We need the driving gear for the cutter lift of a robot mower. It sits on a gearmotor's 6 mm shaft, which measures 5.5 mm over a flat that runs 12 mm down from the shaft's end, and meshes with a PA6 gear of 24 teeth, module 1, 20° pressure angle and 6 mm face, 32 mm away. The motor gives 0.06 N m at 600 rpm, in both directions and in short bursts. Round the shaft's end the housing's lid carries a ring, 8 mm inside and 12 outside, 8.5 mm above the lower end of the flat. The space is dry but gets warm in the sun, and nobody will ever grease it. 10,000 a year.

Centres of 32 mm and a 24-tooth partner at module 1 leave 2 x 32 - 24 = 40 teeth. The tooth force is 0.06 / 0.02 = 3 N, which a 6 mm plastic face carries easily, so wear and noise decide the material. Acetal runs well without grease against PA6.

The gear is moulded with a 2.5 mm web between rim and hub; a solid disc would sink and pull the teeth out of round. Teeth are thinned by 0.15 mm, so that warmth and moisture don't close the mesh.

A D-shaped bore, 0.08 mm under the shaft's size, carries the torque on the flat. Its lower end stands on the step where the flat begins. The hub is 7.5 mm high, which leaves 1 mm under the lid's ring, so the gear can't climb off and needs no clip or screw.

CAD program (CadQuery, mm):

```python
"""Motor gear."""

import math
import cadquery as cq

THIN = 2.5
PRESS = 0.08
MODULE = 1
MOTOR_TEETH = 40
GEAR_W = 6
GEAR_HUB = 7.5
BACKLASH = 0.3


def tan(angle):
    return math.tan(math.radians(angle))


def polar(r, angle):
    return r * math.cos(math.radians(angle)), r * math.sin(math.radians(angle))


def turned(*profile):
    """A body of revolution about z through (radius, z)."""
    return cq.Workplane("XZ").polyline(profile).close().revolve(360, (0, 0, 0), (0, 1, 0))


def post(d, tip, root, draft):
    """A boss of diameter d at its tip, which thickens toward its root."""
    return turned((0, tip), (d / 2, tip), (d / 2 + abs(root - tip) * tan(draft), root), (0, root))


def flatted(d, flat, height):
    """A round bar with a flat that lies `flat` from its axis, toward +x."""
    beyond = cq.Workplane("XY").box(d, 2 * d, 3 * height, centered=(False, True, True)).translate((flat, 0, 0))
    return cq.Workplane("XY").circle(d / 2).extrude(height).cut(beyond)


teeth = MOTOR_TEETH
bore = 6
flat = 2.5
phase = 0

pitch = MODULE * teeth / 2
base, tip, root = pitch * math.cos(math.radians(20)), pitch + MODULE, pitch - 1.25 * MODULE


def half_angle(r):
    roll = math.acos(min(base / r, 1))
    return math.degrees((math.pi * MODULE / 2 - BACKLASH / 2) / (2 * pitch) + tan(20) - math.radians(20) - math.tan(roll) + roll)


start = max(base, root)
outline = cq.Workplane("XY").moveTo(*polar(root, phase - half_angle(start)))
for k in range(teeth):
    a = phase + 360 * k / teeth
    if k > 0:
        outline = outline.lineTo(*polar(root, a - half_angle(start)))
    outline = (
        outline
        .lineTo(*polar(start, a - half_angle(start)))
        .threePointArc(polar(pitch, a - half_angle(pitch)), polar(tip, a - half_angle(tip)))
        .lineTo(*polar(tip, a + half_angle(tip)))
        .threePointArc(polar(pitch, a + half_angle(pitch)), polar(start, a + half_angle(start)))
        .lineTo(*polar(root, a + half_angle(start)))
    )

gear = outline.close().extrude(GEAR_W)
gear = gear.cut(turned((bore / 2 + 2.6, THIN), (root - 2.6, THIN), (root - 2.5, GEAR_W), (bore / 2 + 2.5, GEAR_W)))
gear = gear.union(post(bore + 4.8, GEAR_HUB, GEAR_W, 1))

bore_r = (bore - PRESS) / 2
lead_in = turned((0, 0), (bore_r + 0.4, 0), (bore_r, 0.5), (0, 0.5))
gear = gear.cut(flatted(bore - PRESS, flat - PRESS / 2, GEAR_HUB))
gear = gear.cut(lead_in.intersect(flatted(bore + 2, flat - PRESS / 2, 1)))  # it stands on the end of the flat

result = gear
```
